A servo motor drives its gear train through this pinion, at up to 28,500 rpm and 1.4 mN m at stall. Heights are from the motor's front face, in mm.

The shaft is Ø1 and ends at 3.3. Where the pinion sits it has a fine knurl, mean Ø1.01, crests Ø1.04. The motor's boss stands 0.6 high.

The pinion meshes with a steel wheel of 47 teeth, module 0.2, 20° pressure angle, profile shift −0.45, on an axis 5.7 away. That wheel's teeth lie between 1.0 and 1.7. Another wheel, 9.8 across on the same axis, turns above 3.2 and overlaps the pinion in plan.

The train runs in grease. The pinion must never slip on the shaft. Quantity: 100,000 a year.

The 5.7 mm centre distance and the 47-tooth wheel leave 10 teeth at module 0.2. So few teeth would be undercut, so I shift the profile by +0.45, which matches the wheel's −0.45. The tips are shortened to 0.85 modules to keep them from running to a point.

Teeth this fine come ready-made on drawn brass pinion wire. At 100,000 a year it only has to be drilled and parted off on a lathe.

The bore is 1 mm, held to +0.025, so even the largest stays under the knurl's 1.04 mm crests and they always bite. The wall under the teeth is (1.68 − 1) / 2 = 0.34 mm, which leaves no room for a key or screw.

The pinion is 2 mm long. Set at 0.8 mm above the motor, it covers the wheel's teeth with room at both ends and stops 0.4 mm under the next wheel. A 0.1 mm countersink at the lower end starts it on the shaft.

The part in CadQuery (millimetres):

```python
"""Motor pinion. Its lower end is at z = 0, which is 0.8 above the motor's front face."""

import math
import cadquery as cq


class Gear:
    def __init__(self, module, teeth, shift, addendum=1, pressure_angle=20):
        self.module = module
        self.teeth = teeth
        self.shift = shift
        self.addendum = addendum
        self.pressure_angle = pressure_angle


SHIFT, STUB, BACKLASH, ROOT_ROUND = 0.45, 0.85, 0.015, 0.3
MOTOR_PINION = Gear(0.2, 10, SHIFT, STUB)
BREAK = 0.1
MOTOR_PINION_L = 2
MOTOR_SHAFT_D = 1


def tip_d(gear):
    return gear.module * (gear.teeth + 2 * gear.addendum + 2 * gear.shift)


def root_d(gear):
    return gear.module * (gear.teeth - 2.5 + 2 * gear.shift)


def polar(r, angle):
    return r * math.cos(angle), r * math.sin(angle)


def toothed(gear):
    """The outline of an involute gear with round roots, and a tooth on +x."""
    pressure, pitch = math.radians(gear.pressure_angle), 2 * math.pi / gear.teeth
    pitch_r, root, tip = gear.module * gear.teeth / 2, root_d(gear) / 2, tip_d(gear) / 2
    base = pitch_r * math.cos(pressure)
    thick = gear.module * (math.pi / 2 + 2 * gear.shift * math.tan(pressure)) - BACKLASH

    def half(r):
        roll = math.acos(min(base / r, 1))
        return thick / (2 * pitch_r) + math.tan(pressure) - pressure - math.tan(roll) + roll

    foot = max(base, root + ROOT_ROUND * gear.module)
    middle = (foot + tip) / 2
    outline = cq.Workplane("XY").moveTo(*polar(foot, -half(foot)))
    for k in range(gear.teeth):
        a = k * pitch
        outline = (
            outline
            .threePointArc(polar(middle, a - half(middle)), polar(tip, a - half(tip)))
            .threePointArc(polar(tip, a), polar(tip, a + half(tip)))
            .threePointArc(polar(middle, a + half(middle)), polar(foot, a + half(foot)))
            .threePointArc(polar(root, a + pitch / 2), polar(foot, a + pitch - half(foot)))
        )
    return outline.close()


result = (
    toothed(MOTOR_PINION)
    .extrude(MOTOR_PINION_L)
    .faces("<Z")
    .workplane(origin=(0, 0, 0))
    .cskHole(MOTOR_SHAFT_D, MOTOR_SHAFT_D + 2 * BREAK, 90)
)
```
